We need the last link of a robot thumb, 50 a year. It carries a soft fingertip cover that presses objects with 15 N. Its datum is the end joint's axis, with x toward the tip and z toward the gripping side.

The joint lies in a channel 11 mm wide and turns on a bronze bush, 4 mm across and 10.8 mm long, that is fast in this link. Round the bush sits a torsion spring 6 mm across and 6.3 mm long, whose 5 mm leg bears on the link at 48° to x. A 2 mm thick bar with an eye of 2.1 mm radius holds the link by a 2 mm pin at (-0.5, 5.2).

The cover's open rear lies at x 4.7 and its gripping face at z 10. Its hollow is 19 mm deep, 12.4 by 10.2 mm at the mouth and 10 by 5.6 mm at 17 mm depth, and starts 1.3 mm below the gripping face. The pad's middle is 8.3 mm from the mouth.

The pad presses 13 mm beyond the joint, so the bar holds 15 × 13 / 5.2 = 38 N, little enough for a plastic link. With so short a distance between joint and cover, I make the hinge and the cover's core as one piece, which needs no joint between them. The core's tapering shape and the pockets behind it suit sintered PA12.

The hinge is a tongue 10 mm wide in the 11 mm channel. The spring takes the middle 6.8 mm, and a 1.6 mm wall at each side holds the bush. A 2.5 mm slot admits the bar, and its pin is pressed into the nylon on both sides of the slot. Printing leaves the holes small, so both are reamed in a jig.

From x 4.7 the core runs 19 mm forward and fills the cover's hollow, so the rubber is backed everywhere that it is pressed. The cover is bonded on.

The part in CadQuery (millimetres):

```python
"""Thumb tip link."""

import math
import cadquery as cq

PIN_D = 2
PRESS = 0.02
PIN_FIT_D = PIN_D - PRESS
BUSH_D = 4
PRINT_PLAY = 0.25
EYE_R = 2.2
BAR_T = 2
TONGUE = 10
HUB_R = 3.5
TIP_R = 5
TIP_WALL = 1.3
TIP_ROWS = [(0, 15, 12.8, 0), (3, 15, 12.4, 0), (10, 15, 10.3, 0), (14, 14.2, 9.1, 0), (17, 12.6, 8.2, 0), (19.5, 10.2, 7.4, 0), (21, 7.6, 6.6, 0.6), (21.7, 5, 5.4, 1.8)]
CORE_L = 19
SPRING_WIRE = 0.6
SPRING_R = 2.7
SPRING_LEGS = (8, 5)
SPRING_ROOM = (6.8, 3.5)
TIP_BAR_PIN = (-0.5, 5.2)
THUMB_SPRING_SEAT = 48.4
THUMB_TIP_AT = (4.7, 10)


def polar(r, angle, centre=(0, 0)):
    return (centre[0] + r * math.cos(math.radians(angle)), centre[1] + r * math.sin(math.radians(angle)))


def turned(point, angle):
    c, s = math.cos(math.radians(angle)), math.sin(math.radians(angle))
    return (c * point[0] - s * point[1], s * point[0] + c * point[1])


def heading(a, b):
    return math.degrees(math.atan2(b[1] - a[1], b[0] - a[0]))


def web(a, ra, b, rb):
    """Two circles (centre, radius) and what lies between their tangents."""
    along = heading(a, b)
    normal = math.degrees(math.acos((ra - rb) / math.dist(a, b)))
    return (
        cq.Workplane("XZ")
        .moveTo(*polar(ra, along - normal, a))
        .lineTo(*polar(rb, along - normal, b))
        .tangentArcPoint(polar(rb, along + normal, b), relative=False)
        .lineTo(*polar(ra, along + normal, a))
        .tangentArcPoint(polar(ra, along - normal, a), relative=False)
        .close()
    )


def section(x, width, back, top, top_r, back_r):
    """A digit's rounded cross-section at x."""
    fit = min(1, (top - back - 0.2) / (top_r + back_r), (width - 0.4) / 2 / max(top_r, back_r))
    half, top_r, back_r = width / 2, top_r * fit, back_r * fit
    return (
        cq.Workplane("YZ", origin=(x, 0, 0))
        .moveTo(back_r - half, back)
        .lineTo(half - back_r, back)
        .tangentArcPoint((back_r, back_r))
        .lineTo(half, top - top_r)
        .tangentArcPoint((-top_r, top_r))
        .lineTo(top_r - half, top)
        .tangentArcPoint((-top_r, -top_r))
        .lineTo(-half, back + back_r)
        .tangentArcPoint((back_r, -back_r))
        .close()
    )


def between(rows, x):
    """The row at x, on smooth curves that pass through the given rows without overshoot."""
    rates = [[(v - u) / (b[0] - a[0]) for u, v in zip(a, b)] for a, b in zip(rows, rows[1:])]
    slopes = [rates[0], *([2 * p * q / (p + q) if p * q > 0 else 0 for p, q in zip(a, b)] for a, b in zip(rates, rates[1:])), rates[-1]]
    k = min(max(sum(r[0] <= x for r in rows) - 1, 0), len(rows) - 2)
    h = rows[k + 1][0] - rows[k][0]
    t = (x - rows[k][0]) / h
    return [(1 + 2 * t) * (1 - t) ** 2 * a + t * (1 - t) ** 2 * h * p + t * t * (3 - 2 * t) * b + t * t * (t - 1) * h * q
            for a, b, p, q in zip(rows[k], rows[k + 1], slopes[k], slopes[k + 1])]


def spring_room(seat):
    """What a nylon link leaves open for the spring, whose short leg lies at that angle."""
    (width, r), floor, leg = SPRING_ROOM, SPRING_R + SPRING_WIRE / 2, SPRING_LEGS[1] + 1
    return (
        cq.Workplane("XZ")
        .circle(r)
        .extrude(width / 2, both=True)
        .polyline([(-2 * r, -2 * r), (r / 2, -2 * r), (r / 2, 0), (0, r), (-2 * r, r)])
        .close()
        .extrude(width / 2, both=True)
        .polyline([turned(p, seat) for p in ((0, -floor), (leg, -floor), (leg, 2 - floor))] + [(0, r)])
        .close()
        .extrude(width / 2, both=True)
    )


def tip_section(x, inset=0):
    _, width, depth, drop = between(TIP_ROWS, x)
    top_r = min(TIP_R, (depth - drop) * 0.55, width / 2 - 0.3)
    back_r = min(depth - drop - top_r - 0.3, 4.5, width / 2 - 0.3)
    return section(x, width - 2 * inset, inset - depth, -drop - inset, top_r - inset, back_r - inset)


def core_sections():
    return [tip_section(x, TIP_WALL).val() for x in [row[0] for row in TIP_ROWS if row[0] < CORE_L] + [CORE_L]]


x, z = THUMB_TIP_AT

tongue = (
    web((0, 0), HUB_R - 0.2, TIP_BAR_PIN, EYE_R)
    .extrude(TONGUE, both=True)
    .polyline([(0, 0.3 - HUB_R), (x, z - TIP_ROWS[0][2] + 0.3), (x, z - 1), (TIP_BAR_PIN[0], TIP_BAR_PIN[1] + 2)])
    .close()
    .extrude(TONGUE, both=True)
    .intersect(section(-x, TONGUE, -8, z - 1.2, 5, 1).extrude(3 * x))
)

core = cq.Workplane(obj=cq.Solid.makeLoft(core_sections(), True)).translate((x, 0, z))

bar_slot = cq.Workplane("XY").box(12, BAR_T + 2 * PRINT_PLAY, 30).translate((-4, 0, 5))
bush_bore = cq.Workplane("XZ").circle(BUSH_D / 2).extrude(TONGUE / 2, both=True)
pin_bore = cq.Workplane("XZ").moveTo(*TIP_BAR_PIN).circle(PIN_FIT_D / 2).extrude(TONGUE / 2, both=True)

result = (
    tongue.union(core)
    .cut(bar_slot)
    .cut(spring_room(THUMB_SPRING_SEAT))
    .cut(bush_bore)
    .cut(pin_bore)
)
```
